- Job: removable front cover of a small drone's fuselage, over the battery. It comes off by hand at every battery change, and the plug beneath must be visible with it on.
- Datum: x from the centre plane, y aft from the wing's leading edge, z up from the belly.
- It continues the fuselage's outer surface from y −177, just behind the nose's blunt face, to y −35. The foam edge below it runs through (y, z) = (−36, 60), (−86, 42), (−140, 30) and (−172, 31).
- The opening underneath is 31 mm in half width at y −99.
- Magnets of 5 × 2 mm lie in the fuselage at x 0, with their faces at (−168, 29.5) and (−42, 55). Each lies in the floor of a recess in the foam, 10 mm wide, from y −172.2 to −161 and from −49 to −37.8.
- Plug and leads reach z 46.2 between y −105 and −69.
- It must let in cooling air.
- Suction is about 4 N in a 25 m/s dive. Sun, knocks, dry weather.
- Quantity: 3,000 a year.

A cover that is handled every flight has to be tough, and this one has to be seen through. Injection-moulded polycarbonate is tough, and a smoked, translucent grade lets the plug show; how clearly is to be checked in sun. The grade must be UV-stabilised, for plain polycarbonate yellows and turns brittle outdoors. The shell is 1.2 mm thick and follows the fuselage surface, with 0.1 mm of room along the foam edge.

Two hollow bosses, 8 mm across, hold magnets opposite those in the fuselage, so no latch or tool is needed. Their grip against the 4 N of suction is to be proved by a pull test.

Magnets do not locate well sideways. A rib at y −99 does that: its two legs reach down to z 34.5 and centre the canopy in the opening, while its arched middle stays well above the plug and leads.

Air enters through a sunken triangular ramp, y −148 to −119, about 15 mm wide at its rear. It opens backward under the edge of the skin, so the outside stays smooth. Rib and bosses are drafted for a mould that opens upward. The rib and the bosses' walls are about 1.7 mm thick where they meet the 1.2 mm skin, so the skin will sink somewhat over them. A line 0.15 mm deep across the outside masks the rib's mark; those of the bosses will show, but lie clear of the view to the plug.

The part in build123d (millimetres):

```python
"""Canopy."""

import functools
import math
from bisect import bisect
from build123d import *

FIT = 0.1  # room round the glued-in magnets, and along the foam edge
TAPER, DEEP_TAPER = 1, 0.6  # draft of the injection mouldings, and of their deep ribs and bores, degrees
SHELL = 1.2
POD_ROWS = [
    (-183, 9.3, 28, 10.7, 19.5, 2, 2.3), (-178, 13, 32, 8.3, 20, 2.1, 2.6), (-168, 18.5, 38, 5.5, 21, 2.2, 2.8),
    (-150, 25.5, 46.3, 2.7, 23, 2.4, 3), (-125, 32.7, 53, 0.6, 26, 2.5, 3.2), (-100, 37.5, 57.5, 0, 29, 2.5, 3.6),
    (-70, 39.4, 61.2, 0, 32, 2.5, 4), (-35, 38.8, 63, 0, 35, 2.6, 4.2), (0, 37.8, 63, 0, 37, 3, 4.4),
    (40, 36.2, 63, 0.5, 39, 3.2, 4.4), (80, 33.2, 62.7, 6.5, 42, 2.8, 4), (115, 29.8, 61.2, 16.5, 44, 2.6, 3.4),
    (140, 25.7, 59, 25.5, 45.5, 2.5, 2.9), (160, 16.5, 56.5, 33, 46.5, 2.3, 2.4),
    (171, 9.5, 55.5, 37.3, 46.5, 2, 2)]  # the fuselage's sections: y, half width, top, bottom, height of the widest line, fullness above it and below it
POD_STATIONS = [-183, -181, -178, -174, -168, -160, -150, -138, -124, -108, -90, -70, -50, -30, -10, 10, 30, 50, 70, 88, 104, 118, 130, 140, 149, 156, 162, 167, 171]
CROWN = math.tan(math.radians(1.5))  # the fuselage's top and belly fall away from the centre plane, for draft
CANOPY_REAR = -35
CANOPY_EDGE = [(-35.6, 60.3), (-42, 56.8), (-54, 51.6), (-68, 46.4), (-86, 41.6), (-103, 37.2), (-120, 33.3), (-140, 30), (-160, 29.5), (-172, 31), (-181, 33.5)]  # y, z
CANOPY_SEAM_Y, CANOPY_RIB_DEPTH, CANOPY_RIB_FOOT = -99, 5, 34.5
CANOPY_MOUTH = [(-162, 12), (-150, 18.5), (-125, 26), (-100, 31), (-75, 32), (-60, 29.5), (-48, 24.5)]  # y, half width
INLET_Y, INLET_HALF, INLET_Z, INLET_LIP = (-148, -119), (2, 7.7), (45.5, 49.5), 54  # the ramp's front and rear end, and the height of the lip over it
MAGNET_D, MAGNET_H, MAGNET_BOSS_D, MAGNET_SEATS = 5, 2, 8, [(-168, 29.5), (-42, 55)]  # y, z
CUT = Mode.SUBTRACT


def about(middle, size):
    return middle - size / 2, middle + size / 2


def block(xs, ys, zs, mode=Mode.ADD):
    """A box between the given limits."""
    with Locations((sum(xs) / 2, sum(ys) / 2, sum(zs) / 2)):
        Box(*(abs(b - a) for a, b in (xs, ys, zs)), mode=mode)


def round_bar(start, end, d):
    way = Vector(end) - Vector(start)
    return Solid.make_cylinder(d / 2, way.length, Plane(origin=start, z_dir=way))


def along_x(outline, xs):
    """An outline in y and z, extruded from one x to another."""
    return Solid.extrude(Plane.YZ.offset(xs[0]) * outline.faces()[0], (xs[1] - xs[0], 0, 0))


def outline(*runs):
    """A face inside straight lines through the points; a list of points among them is a smooth curve."""
    ends = [(r[0], r[-1]) if isinstance(r, list) else (r, r) for r in runs]
    curves = [Edge.make_spline([Vector(p) for p in r]) for r in runs if isinstance(r, list)]
    lines = [Edge.make_line(a[1], b[0]) for a, b in zip(ends, ends[1:] + ends[:1])]
    return Face(Wire(curves + lines))


def drafted(face, ends, plane=Plane.XY, angle=TAPER):
    """An outline in that plane, extruded from one height to another, toward which it narrows; a negative angle widens it."""
    base, way = plane.offset(ends[0]), plane.z_dir * (ends[1] - ends[0])
    prism = Solid.extrude(base * face, way)
    walls = [wall for wall in prism.faces() if abs(wall.normal_at().dot(plane.z_dir)) < 0.5]
    return prism.draft(walls, Plane(base.origin, z_dir=way), angle)


def wedge(us, vs, ends, plane=Plane.XY, angle=TAPER):
    """A drafted box."""
    return drafted(outline((us[0], vs[0]), (us[1], vs[0]), (us[1], vs[1]), (us[0], vs[1])), ends, plane, angle)


def pin(start, end, d, angle=TAPER):
    """A drafted boss or core pin: d across at its start, and narrower at its end; a negative angle widens it."""
    way = Vector(end) - Vector(start)
    return Solid.make_cone(d / 2, d / 2 - way.length * math.tan(math.radians(angle)), way.length, Plane(origin=start, z_dir=way))


def between(rows, at):
    """The row at any station, on curves that pass through the given rows and never overshoot them."""
    steps = [b[0] - a[0] for a, b in zip(rows, rows[1:])]
    rates = [[(v - u) / h for u, v in zip(a[1:], b[1:])] for a, b, h in zip(rows, rows[1:], steps)]
    inner = [[3 * (g + h) / ((2 * h + g) / p + (h + 2 * g) / q) if p * q > 0 else 0 for p, q in zip(a, b)] for a, b, g, h in zip(rates, rates[1:], steps, steps[1:])]
    slopes = [rates[0], *inner, rates[-1]]
    k = min(max(bisect([r[0] for r in rows], at) - 1, 0), len(steps) - 1)
    t, h = (at - rows[k][0]) / steps[k], steps[k]
    return [(1 + 2 * t) * (1 - t) ** 2 * a + t * (1 - t) ** 2 * h * p + t * t * (3 - 2 * t) * b + t * t * (t - 1) * h * q for a, b, p, q in zip(rows[k][1:], rows[k + 1][1:], slopes[k], slopes[k + 1])]


def pod_section(rows, y, wall=0.0):
    """The port half of the outline across the pod."""
    half, top, bottom, mid, above, below = between(rows, y)
    rates = [(b - a) / 2 for a, b in zip(between(rows, y - 1), between(rows, y + 1))]
    half, top, bottom = (size + way * wall * math.hypot(1, rate) for size, way, rate in zip((half, top, bottom), (-1, -1, 1), rates))
    points = []
    for k in range(-8, 9):
        high, n = (top - mid, above) if k > 0 else (mid - bottom, below)
        c, s = math.cos(k * math.pi / 16) * (abs(k) < 8), math.sin(k * math.pi / 16)
        r = (c ** n + abs(s) ** n) ** (-1 / n)
        points.append(Vector(half * r * c, y, mid + r * s * (high - CROWN * half * r * c)))
    return Wire([Edge.make_spline(points, parameters=list(range(len(points)))), Edge.make_line(points[-1], points[0])])


@functools.cache
def pod_body(wall=0.0):
    return Solid.make_loft([pod_section(POD_ROWS, y, wall) for y in POD_STATIONS])


def canopy_zone(gap=0.0):
    """All that lies above the canopy's edge."""
    edge = [(y, z + gap) for y, z in CANOPY_EDGE]
    return along_x(outline(edge, (edge[-1][0], 75), (CANOPY_REAR - gap, 75), (CANOPY_REAR - gap, 62.5)), (-5, 50))


def inlet(grow):
    """The canopy's sunk air inlet, or with grow the wall round it. It is open at the rear, under the lip."""
    (front, rear), (narrow, wide), (low, high), top = INLET_Y, INLET_HALF, INLET_Z, 58
    flare, slant = (wide - narrow) / (rear - front), 0.15
    side = [(narrow + grow, front - grow), (wide + grow + 2 * flare, rear + 2)]
    plan = outline(*side, *[(-x, y) for x, y in reversed(side)])
    ramp = outline((front - 3, low - grow), (front, low - grow), (rear + slant * (high - grow - INLET_LIP), high - grow), (rear + slant * (top - INLET_LIP), top), (front - 3, top))
    return drafted(plan, (top, 40)) & along_x(ramp, (-12, 12))


@functools.cache
def whole_pod(wall):
    return pod_body(wall) + pod_body(wall).mirror(Plane.YZ)


rib_half = between(CANOPY_MOUTH, CANOPY_SEAM_Y)[0]
with BuildPart() as fittings:  # a rib whose legs centre the canopy in the mouth, and a hollow boss for each magnet
    add(wedge(about(0, 2 * rib_half), about(CANOPY_SEAM_Y, 1.7), (58, CANOPY_RIB_FOOT), angle=DEEP_TAPER))
    arch = Solid.extrude(Face(pod_section(POD_ROWS, CANOPY_SEAM_Y, 2 * CANOPY_RIB_DEPTH)).moved(Pos(0, -2, CANOPY_RIB_DEPTH - 2)), (0, 4, 0))
    add([arch, arch.mirror(Plane.YZ)], mode=CUT)
    for y, z in MAGNET_SEATS:
        add(pin((0, y, z + 12), (0, y, z), MAGNET_BOSS_D))
        add([round_bar((0, y, z), (0, y, z + MAGNET_H), MAGNET_D + 2 * FIT), pin((0, y, z), (0, y, z + 12), MAGNET_D - 0.4)], mode=CUT)
    add(inlet(SHELL))
    add(whole_pod(SHELL / 2), mode=Mode.INTERSECT)
with BuildPart() as seam:  # a shallow line across the outside, over the rib
    block((-1, 45), about(CANOPY_SEAM_Y, 0.6), (25, 65))
    add(pod_body(0.15), mode=CUT)
with BuildPart() as canopy:
    add(pod_body())
    add(canopy_zone(FIT), mode=Mode.INTERSECT)
    add([pod_body(SHELL), seam.part], mode=CUT)
    mirror(about=Plane.YZ)
    add(fittings.part)
    add(inlet(0), mode=CUT)

result = canopy.part
```
